Between a motor's end shield and its power outlet there is a gap of 11 mm that this piece fills. It passes four leads and keeps water out to IP65. Datum: the seat on the shield and the outlet's vertical axis.

Below, the seat is a 29.4 mm square recess with a 16 mm hole in the middle and four M3 threads on a 22.6 mm square. Above, the outlet has a 28.3 mm square flange, clearance holes on the same square, and a round pilot 15.8 across and 2 long that points down. The outlet's own M3 screws run through to the shield.

The leads pass through a rubber grommet with a 15.6 mm flange, 1.2 thick, which the pilot holds down. Its body tapers: 14 mm across under the flange, 13 mm at 9.8 mm below it and 12 mm at the end. Flat rubber rings, 17 × 23 × 1.5, are available for sealing. The only load is a tug on the cable. 30,000 a year.

Nothing here needs a tighter fit than a casting gives, so the block is die-cast in A380 with every hole cored, then tumbled and painted on its four sides only. No cutting follows. Paint all over would be a hazard: the outlet is metal, holds 400 V and has no earth wire to its housing, so only its four screws would earth it. Both end faces of the block are therefore masked before painting. They earth the outlet only against bare metal, so the shield's designer is asked to mask the whole 29.4 mm seat as well, and the outlet's designer to leave the underside of the 28.3 mm flange unpainted.

It is 29 mm square at the seat and narrows by 1.6° a side to 28.4 mm, which meets the outlet's flange. Each face has a round recess 1.2 mm deep for a 1.5 mm rubber ring. The metal faces meet and the rubber is squeezed by 20 %, whatever the screw torque.

Under the block a 2 mm pilot centres it in the shield's hole. On top, a 16 mm counterbore takes the outlet's pilot and, under it, the grommet's flange. The lead bore narrows to 13 mm and grips the grommet. The screw holes taper from 4.1 to 3.3 mm and clear M3 throughout. They leave about 1.6 mm of metal to the sealing recess.

The part in build123d (millimetres):

```python
"""Connector block."""

import math
from build123d import *

CORE_DRAFT = 3
BLOCK_W = 29
BLOCK_H = 11  # both end faces are masked against the paint, and earth the outlet
BLOCK_CORNER_R = 2.5
BLOCK_DRAFT = 1.6
ELBOW_SCREW_PITCH = 22.6
PILOT_D, PILOT_L, LEAD_BORE_D = 16, 2, 13
GASKET, GASKET_RECESS_D, GASKET_RECESS_DEPTH = (17, 23, 1.5), 24.6, 1.2


def tan(degrees):
    return math.tan(math.radians(degrees))


def polar(radius, degrees):
    return radius * math.cos(math.radians(degrees)), radius * math.sin(math.radians(degrees))


def turn(point, degrees):
    c, s = polar(1, degrees)
    return point[0] * c - point[1] * s, point[0] * s + point[1] * c


def pattern(point, count=4):
    return [turn(point, k * 360 / count) for k in range(count)]


ELBOW_SCREWS = pattern((ELBOW_SCREW_PITCH / 2, ELBOW_SCREW_PITCH / 2))


def half_section(points):
    """A closed (radius, z) outline, to be revolved about Z."""
    with BuildSketch(Plane.XZ) as section:
        Polygon(*points, align=None)
    return section.sketch


def frustum(d, z, height, draft, tip_r=0.0):
    """A round boss or core pin that is d across at z and narrows toward z + height."""
    with BuildPart() as pin:
        revolve(half_section([(0, z), (d / 2, z), (d / 2 - abs(height) * tan(draft), z + height), (0, z + height)]), Axis.Z)
        if tip_r:
            fillet(pin.edges().group_by(Axis.Z)[-(height > 0)], tip_r)
    return pin.part


def drafted(outline, z, height, draft, tip_r=0.0):
    """A flat outline raised from z by height (downward if negative), narrowing by the draft; tip_r rounds the narrow end."""
    with BuildPart() as prism:
        for face in outline.faces():
            narrow = Face(face.outer_wire().offset_2d(-abs(height) * tan(draft), Kind.INTERSECTION))
            loft([face.moved(Pos(0, 0, z)), narrow.moved(Pos(0, 0, z + height))], ruled=True)
        if tip_r:
            fillet(prism.edges().group_by(Axis.Z)[-(height > 0)], tip_r)
    return prism.part


def edges_at(builder, z, within):
    """The edges that lie at the height z, nearer to the axis than within."""
    level = builder.edges().filter_by_position(Axis.Z, z - 0.001, z + 0.001).filter_by(Plane.XY)
    return [edge for edge in level if math.hypot((edge @ 0.5).X, (edge @ 0.5).Y) < within]


def inside(contour):
    """The room between a bore's contour and the axis."""
    return half_section([(0, contour[0][1]), *contour, (0, contour[-1][1])])


GROMMET_SEAT = BLOCK_H - GASKET_RECESS_DEPTH - PILOT_L
LEAD_BORE = [(LEAD_BORE_D / 2 + 0.5, GROMMET_SEAT), (LEAD_BORE_D / 2, -PILOT_L)]

pilot_r, floor, top = PILOT_D / 2 - 0.1, GASKET_RECESS_DEPTH, BLOCK_H - GASKET_RECESS_DEPTH
with BuildSketch() as plan:
    RectangleRounded(BLOCK_W, BLOCK_W, BLOCK_CORNER_R)
with BuildPart() as block:
    add(drafted(plan.sketch, 0, BLOCK_H, BLOCK_DRAFT))
    add(frustum(GASKET_RECESS_D, 0, floor, 5), mode=Mode.SUBTRACT)
    add(frustum(2 * pilot_r, floor, -floor - PILOT_L, CORE_DRAFT))
    fillet(edges_at(block, floor, GASKET[0] / 2), 0.5)
    revolve(inside([(GASKET_RECESS_D / 2, BLOCK_H), (GASKET_RECESS_D / 2 - 0.1, top), (PILOT_D / 2 + 0.2, top), (PILOT_D / 2, GROMMET_SEAT),
                    *LEAD_BORE]), Axis.Z, mode=Mode.SUBTRACT)
    with Locations(*ELBOW_SCREWS):
        add(frustum(4.1, 0, BLOCK_H, 2), mode=Mode.SUBTRACT)

result = block.part
```
